- One of four posts that carry a 0.35 kg motor in front of a crank housing and leave an open gap for the shaft coupling.
- Datum: the front face of the motor plate. The plate is 4 mm thick and has an M3 through thread for each post. A washer, 6 mm across and 0.5 mm thick, lies on it.
- The housing's flange is 13 mm from the datum. It has a counterbore for the post, 5.5 mm across and 1 mm deep, with a 3.4 mm hole behind it.
- An M3 screw comes through that hole, ends 7.5 mm from the datum and pulls with about 1 kN.
- Shaking adds about 30 N per post, along it.
- Stay within 10 mm diameter; a screw head stands beside it.
- 3,200 a year.

The post has to join two faces squarely and be tightened in a narrow gap, so I turn it from 5.5 mm hexagon bar and leave the flats on the middle for a spanner. Free-cutting steel 11SMnPb30 suits 3,200 small turned pieces a year.

The body is 13.5 mm long: 12.5 mm from washer to flange, and 1 mm into the counterbore. Its end is turned to 5.4 mm to enter the 5.5 mm seat, which locates the motor sideways.

The M3 stud is 4 mm long, so 3.2 mm of thread engages the plate after washer and undercut, and nothing sticks out at the motor side. An undercut, 2.3 mm across and 0.8 mm long, lets the shoulder seat flat.

At the other end the thread is 7.5 mm deep. The screw uses 6.5 mm and can't bottom. About 3.5 mm of solid steel stays between this hole and the stud.

CAD program (FreeCAD, mm):

```python
"""Standoff. z = 0 is the shoulder that lies on the washer, 0.5 mm from the motor plate's front face; z points to the flange."""

import math

import FreeCAD as App
import Part
from FreeCAD import Vector

EDGE = 0.3
M3 = 3
POST_GAP = 13
POST_D, POST_FLATS, POST_COLLAR = 5.4, 5.5, 3
POST_SEAT = 1
POST_STUD = 4
POST_TAPPED = 7.5
POST_DRILLED = 9.2
WASHER_T = 0.5
POST_L = POST_GAP - WASHER_T + POST_SEAT
POST_CORNERS = POST_FLATS / math.cos(math.radians(30)) + 0.1
POST_OUT = [(M3 - 0.7, -POST_STUD), (M3, -POST_STUD + 0.35), (M3, 0), (POST_D, 0), (POST_D, POST_COLLAR), (POST_CORNERS, POST_COLLAR + 0.3), (POST_CORNERS, POST_L - POST_SEAT - EDGE),
            (POST_D, POST_L - POST_SEAT - EDGE), (POST_D, POST_L - 0.2), (POST_D - 0.4, POST_L)]
POST_RELIEF = (2.3, -0.8, 0)  # diameter, from, to


def half_section(outside, inside=()):
    """The half section of a turned piece."""
    back = list(inside)[::-1] or [(0, outside[-1][1]), (0, outside[0][1])]
    points = [Vector(d / 2, 0, z) for d, z in [*outside, *back]]
    return Part.Face(Part.makePolygon(points + points[:1]))


def turned(section):
    """The section turned about the z axis."""
    return section.revolve(Vector(0, 0, 0), Vector(0, 0, 1), 360)


def band(d, start, end, other):
    """The section of a groove of that diameter, open toward the other diameter."""
    small, large = sorted((d, other))
    return half_section([(large, start), (large, end)], [(small, start), (small, end)])


def blind_thread(d, pitch, tapped, drilled):
    """A tapped blind hole with its drill's point, going down from z = 0."""
    core = d - pitch
    return turned(half_section([(core, -drilled), (core, -tapped), (d, -tapped), (d, 0)], [(0, -drilled - core / 2 / math.tan(math.radians(59))), (0, 0)]))


post = turned(half_section(POST_OUT))
post = post.cut(turned(band(*POST_RELIEF, POST_D)))

corner = POST_FLATS / 2 / math.cos(math.radians(30))
corners = [Vector(corner * math.cos(math.radians(a)), corner * math.sin(math.radians(a)), -POST_L) for a in range(0, 360, 60)]
hexagon = Part.Face(Part.makePolygon(corners + corners[:1]))
post = post.common(hexagon.extrude(Vector(0, 0, 2 * POST_L)))

post = post.cut(blind_thread(M3, 0.5, POST_TAPPED, POST_DRILLED).translated(Vector(0, 0, POST_L)))

result = post.removeSplitter()
Part.show(result)
```
